Two openings of a sprayer drone's tank, the vent on top and the drain below, are to be closed by the same screw cap.

- Neck: 50 mm thread, 3 mm pitch, from 1 to 12 mm behind the lip. A shoulder 50.6 mm across begins 16 mm behind the lip, and a wider flange 16.5 behind it.
- Gasket: flat ring, 49.6 by 35 mm, squeezed to 1.6 on the lip.
- The vent's cap carries a snap-in valve, the drain's cap a level sensor with an M8 stud. Both need an 8 mm hole in the middle, in a wall 3 mm thick.
- Pressure: 0.1 bar.
- Turned by hand, in wet gloves.
- Crop chemicals inside, sun outside.
- 4,000 a year. The maker's moulds cannot unscrew a threaded core.

At 0.1 bar the cap holds only 20 N, so grip and chemicals decide the design, and strength does not. I mould it in UV-stabilised PP, as plain PP turns brittle in the sun.

Since the core cannot be unscrewed, the bore is moulded plain at about 46 mm with a little draft, and the thread is chased on a lathe. A relief 4 mm deep under the ceiling gives the tool somewhere to run out, and the gasket sits there too. With the gasket squeezed, about 9.6 mm of thread engage, just over three turns.

The ceiling is 3 mm thick, as valve and sensor need, with a plain 8 mm hole, so one moulding serves both places. The skirt ends 17 mm below the ceiling, which leaves 0.6 mm to the neck's shoulder with the gasket squeezed. A skirt 0.5 mm longer would have only 0.1 mm there, and if moulded 0.2 mm too long it would land on the shoulder before the gasket is squeezed to 1.6. The shorter skirt takes nothing from the thread's engagement, as it still reaches 3.4 mm past the end of the neck's thread. The skirt is about 55 mm across, with 2.4 mm of wall or more outside the thread. Twelve ribs, 3 mm wide and reaching 61 across, give a wet glove its hold.

The model, in CadQuery:

```python
"""Vent cap. Also closes the drain, where its hole takes the level sensor."""

import cadquery as cq

CAP_H = 20  # the rim stays 0.6 clear of the neck's shoulder, so that the gasket closes first
CAP_WALL = 3
VENT_NECK_D = 50
VENT_CAP_D = 61
VENT_RIBS = 12
VENT_HOLE = 8


def turn(corners):
    """Revolves a half section: corners are (radius, place along the axis)."""
    return cq.Workplane("XZ").polyline(corners).close().revolve(360, (0, 0, 0), (0, 1, 0))


def cap_bore(neck):
    """The bore as moulded, from the cap's ceiling to its rim; the thread is chased in it."""
    return [(0, 0), (neck / 2 - 1.9, 0), (neck / 2 - 1.7, CAP_WALL - CAP_H), (0, CAP_WALL - CAP_H)]


def screw_cap(neck, outside, ribs, moulded):
    """A ribbed cap; its ceiling lies on z = 0."""
    skirt = neck / 2 + 2.4
    rim = CAP_WALL - CAP_H
    body = (
        turn([(0, CAP_WALL), (skirt, CAP_WALL), (skirt + 0.3, rim), (0, rim)])
        .faces(">Z")
        .edges()
        .fillet(1.5)
    )
    rib_section = (
        cq.Sketch()
        .parray((skirt - 1.5 + outside / 2) / 2, 0, 360, ribs)
        .rect(outside / 2 - skirt + 1.5, 3)
        .reset()
        .vertices()
        .fillet(0.8)
    )
    grip = (
        cq.Workplane("XY", origin=(0, 0, rim))
        .placeSketch(rib_section)
        .extrude(CAP_H - 2, taper=1)
    )
    body = body.union(grip).cut(turn(cap_bore(neck)))
    if not moulded:
        relief = cq.Workplane("XY", origin=(0, 0, -RELIEF_SHORT))
        body = body.cut(relief.circle(neck / 2).extrude(-CAP_H))
        body = body.cut(relief.circle(neck / 2 + 0.3).extrude(-(NECK_RELIEF - RELIEF_SHORT)))
    return body


NECK_RELIEF = 4
RELIEF_SHORT = 0.25
moulded = False

cap = (
    screw_cap(VENT_NECK_D, VENT_CAP_D, VENT_RIBS, moulded)
    .faces(">Z")
    .workplane(origin=(0, 0, 0))
    .hole(VENT_HOLE)
)

result = cap
```
